Supplied loose with a 9 g servo, the four-armed horn turns the output's motion into the pull of a wire rod.
- It fits a 21-tooth straight-flanked spline: 4.8 mm over the tips, 4.3 mm at the roots, lands a fifth of the pitch, 3.2 mm exposed above the servo's top.
- It must stay on when pushed home by thumb, before its screw is in.
- The screw is 2 × 5 mm with a head 3.6 mm across, driven from outside into the end of the spline.
- Rods of just under 1 mm hook in at radii from below 5 mm to at least 15 mm, in 2 mm steps, along one line through the axis. Two short radii are wanted at right angles.
- The servo stalls at 0.19 N m, with the rod in any hole.
- Users bend, drop and trim it.

Trimming and rough handling call for a tough plastic that doesn't crack, so the horn is moulded in PA6.

Its socket copies the spline but is 0.04 mm smaller across, which grips without the screw. It is 2.5 mm deep in a hub 7 mm wide and 4 mm high. A cone at the mouth guides it on. Outside, a recess of 4.6 mm takes the screw head, and 0.9 mm of floor remains under it.

The long arm has seven 1 mm holes, from 4.5 to 16.5 mm; the opposite one has six. The two side arms have two each.

A side arm is stressed most: at stall, a rod in its outer hole pulls with 0.19 / 0.0065 = 29 N. At the hub's edge that bends a section 3.8 mm wide and 1.4 mm thick with 88 N mm, or 26 MPa. The two long arms taper, the longest from 6.8 mm on the axis to 3.8 mm at the tip.

CAD program (FreeCAD, mm):

```python
"""Cross horn, drawn upside down: its outer face lies on z = 0 and the spline socket opens upward."""

import math
import FreeCAD as App
import Part
from FreeCAD import Vector

EDGE_R = 0.3
STEEP_DRAFT = 1.0
LEAD_IN = 0.2  # chamfer at the mouths of seats
SPLINE_TEETH, SPLINE_D, SPLINE_ROOT_D, SPLINE_LAND = 21, 4.8, 4.3, 0.2  # land: share of the pitch
HUB_D, HUB_H, ARM_T, ARM_WIDE_W, ARM_NARROW_W, ARM_TIP_W = 7.0, 4.0, 1.4, 6.8, 5.6, 3.8
HORN_GRIP = 0.04  # the socket is this much smaller across than the spline, so a horn stays on without its screw
HUB_SOCKET_DEPTH, HUB_HOLE_D, HUB_RECESS_D, HUB_RECESS_DEPTH = 2.5, 2.2, 4.6, 0.6
ARM_HOLE_D, ARM_FIRST_HOLE, ARM_HOLE_PITCH = 1.0, 4.5, 2.0


def polar(r, degrees, z):
    return Vector(r * math.cos(math.radians(degrees)), r * math.sin(math.radians(degrees)), z)


def spline_outline(z, under=0.0):
    pitch, land = 360 / SPLINE_TEETH, SPLINE_LAND / 2
    tooth = [(SPLINE_D, -land), (SPLINE_D, land), (SPLINE_ROOT_D, 0.5 - land), (SPLINE_ROOT_D, 0.5 + land)]
    points = [polar((d - under) / 2, (k + share) * pitch, z) for k in range(SPLINE_TEETH) for d, share in tooth]
    return Part.Face(Part.makePolygon(points + points[:1]))


def make_arm(direction, holes, root_w):
    reach = ARM_FIRST_HOLE + (holes - 1) * ARM_HOLE_PITCH
    start, end = Vector(reach, ARM_TIP_W / 2, 0), Vector(reach, -ARM_TIP_W / 2, 0)
    sides = Part.makePolygon([start, Vector(0, root_w / 2, 0), Vector(0, -root_w / 2, 0), end])
    tip = Part.Arc(end, Vector(reach + ARM_TIP_W / 2, 0, 0), start).toShape()
    arm = Part.Face(Part.Wire(sides.Edges + [tip])).extrude(Vector(0, 0, ARM_T))
    for k in range(holes):
        arm = arm.cut(Part.makeCylinder(ARM_HOLE_D / 2, ARM_T, Vector(ARM_FIRST_HOLE + k * ARM_HOLE_PITCH, 0, 0)))
    return arm.rotated(Vector(0, 0, 0), Vector(0, 0, 1), direction)


arms = [(0, 7, ARM_WIDE_W), (180, 6, ARM_NARROW_W), (90, 2, ARM_TIP_W), (270, 2, ARM_TIP_W)]

hub = Part.makeCone(HUB_D / 2, HUB_D / 2 - HUB_H * math.tan(math.radians(STEEP_DRAFT)), HUB_H)
hub = hub.makeFillet(EDGE_R, [e for e in hub.Edges if e.BoundBox.ZMin > HUB_H - 0.01])

part = hub.multiFuse([make_arm(*arm) for arm in arms]).removeSplitter()
part = part.cut(spline_outline(HUB_H, HORN_GRIP).extrude(Vector(0, 0, -HUB_SOCKET_DEPTH)))
part = part.cut(Part.makeCone(SPLINE_D / 2 - 2 * LEAD_IN, SPLINE_D / 2 + LEAD_IN, 3 * LEAD_IN,
                              Vector(0, 0, HUB_H - 3 * LEAD_IN)))
part = part.cut(Part.makeCylinder(HUB_HOLE_D / 2, HUB_H))
part = part.cut(Part.makeCylinder(HUB_RECESS_D / 2, HUB_RECESS_DEPTH))

result = part
Part.show(result)
```
